A small motor moves a burette's piston through this part: it is turned by a pinion and drives a lead screw that can't turn.

On the common axis, z = 0 is the underside of the lower bearing. Both bearings have a 12 mm bore and are 5 mm wide; they lie at z 0 to 5 and 14.5 to 19.5. The screw is Tr8 x 2 and passes right through. The brass pinion has 20 teeth of module 0.5, at z 5 to 12, with its axis 25 mm away. Posts leave a radius of 21 mm free.

The screw's thrust is 80 N while dosing and 278 N at stall, both towards the upper bearing. If the piston runs against its top stop, 278 N acts towards the lower one. A full stroke of 90 mm takes 30 s. Nobody will grease it. Play of 0.1 mm in the thread is allowed, as the controller takes it up. 2,000 a year, and cost counts.

Acetal runs dry on steel and makes good small gears, so thread, wheel and both journals can be one moulding; only the thread is cut afterwards.

The centre distance sets the teeth: 2 x 25 / 0.5 − 20 = 80. The wheel is 41 mm over its teeth, inside the posts, and lies at z 6 to 11, so the pinion overlaps it by 1 mm on each side. Its web is 2.2 mm thick, to keep the moulding even.

The journals are 12.04 mm across, a light press in the bearings. Between them the body grows to 14.2 mm, and its shoulder passes the thrust to the upper bearing.

The thread is 12 mm long, six turns, with about 130 mm² bearing on the screw. That is 0.6 MPa at 80 N and 2.1 MPa at stall. Above it the bore opens to 8.9 mm, which keeps the thread short enough for a boring bar.

CAD program (CadQuery, mm):

```python
"""Drive nut. The spindle's nut, between two bearing seats, in one with its gear wheel. After a reversal the controller takes up the thread's 0.1 of play before it counts."""

from math import acos, cos, degrees, pi, radians, sin, tan
import cadquery as cq

PRESS = 0.04
WALL = 2.5
FLOOR_Z = 39
DECK_Z = 52
STROKE = 90
OVERRUN = 2
SCREW_D = 8
LEAD = 2
PISTON_H = 18
MODULE = 0.5
WHEEL_Z = 80
BACKLASH = 0.05
WHEEL_W = 5
BEARING = (12, 21, 5)
WAVE_H = 1
COVER_Z = FLOOR_Z + PISTON_H + STROKE + OVERRUN - DECK_Z
NUT_Z = COVER_Z + WALL + WAVE_H
NUT_H = 19.5
WHEEL_AT = 6


def revolved(profile):
    """A profile of (radius, height) turned about z."""
    return cq.Workplane("XZ").polyline(profile).close().revolve(360, (0, 0, 0), (0, 1, 0))


def rod(d, start, end, draft=0.0):
    """An upright round; with draft it narrows from start to end."""
    r = d / 2
    return revolved([(0, start), (r, start), (r - abs(end - start) * tan(radians(draft)), end), (0, end)])


def polar(r, angle):
    return r * cos(radians(angle)), r * sin(radians(angle))


def gear(teeth, z):
    """Outline at height z: involute teeth of 20 degrees, one of them on +x."""
    pitch = MODULE * teeth / 2
    base, root, tip = pitch * cos(radians(20)), pitch - 1.25 * MODULE, pitch + MODULE
    involute = lambda r: tan(acos(base / r)) - acos(base / r)
    half = lambda r: degrees((pi * MODULE / 2 - BACKLASH) / (2 * pitch) + involute(pitch) - involute(max(r, base)))
    step = 360 / teeth
    wheel = cq.Workplane("XY", origin=(0, 0, z)).moveTo(*polar(root, -half(root)))
    for a in (step * i for i in range(teeth)):
        wheel = (
            wheel.threePointArc(polar(pitch, a - half(pitch)), polar(tip, a - half(tip)))
            .lineTo(*polar(tip, a + half(tip)))
            .threePointArc(polar(pitch, a + half(pitch)), polar(root, a + half(root)))
            .threePointArc(polar(root, a + step / 2), polar(root, a + step - half(root)))
        )
    return wheel.close()


NUT_FLAT = 0.7
NUT_BORE = 6
NUT_ROOT = 8.5
NUT_THREAD = 12
NUT_PHASE = (FLOOR_Z + PISTON_H + LEAD / 2 - DECK_Z - NUT_Z) % LEAD


def thread_turn(root, mouth, flat):
    """One turn of a trapezoidal groove, between two diameters."""
    flare = tan(radians(15)) * abs(mouth - root) / 2 + flat / 2
    return (
        cq.Workplane("XZ")
        .polyline([(root / 2, -flat / 2), (mouth / 2, -flare), (mouth / 2, flare), (root / 2, flat / 2)])
        .close()
        .sweep(cq.Wire.makeHelix(LEAD, LEAD, SCREW_D / 2), isFrenet=True)
    )


JOURNAL_R, COLLET_R = (BEARING[0] + PRESS) / 2, 7.1

rim, web = MODULE * WHEEL_Z / 2 - 2.7, 2.2
nut = gear(WHEEL_Z, WHEEL_AT).extrude(WHEEL_W)
for face, way in ((WHEEL_AT, 1), (WHEEL_AT + WHEEL_W, -1)):
    nut = nut.cut(rod(2 * rim, face, face + way * (WHEEL_W - web) / 2, draft=5))

nut = nut.union(revolved([
    (0, 0), (JOURNAL_R - 0.3, 0), (JOURNAL_R, 0.8), (JOURNAL_R, BEARING[2]), (COLLET_R - 0.1, BEARING[2]),
    (COLLET_R, WHEEL_AT + WHEEL_W / 2),
    (COLLET_R - 0.1, NUT_H - BEARING[2]), (JOURNAL_R, NUT_H - BEARING[2]), (JOURNAL_R, NUT_H - 0.8),
    (JOURNAL_R - 0.3, NUT_H), (0, NUT_H),
]))
nut = nut.cut(rod(NUT_BORE, 0, NUT_H).rotate((0, 0, 0), (0, 0, 1), 90))
nut = nut.cut(rod(NUT_ROOT + 0.4, NUT_H, NUT_THREAD, draft=0.6))

turn = thread_turn(NUT_ROOT, NUT_BORE - 0.4, NUT_FLAT).val()
thread = cq.Workplane("XY").newObject(
    [turn.moved(cq.Location((0, 0, NUT_PHASE + LEAD * k))) for k in range(-2, NUT_THREAD // LEAD + 1)]
)
result = nut.cut(thread)
```
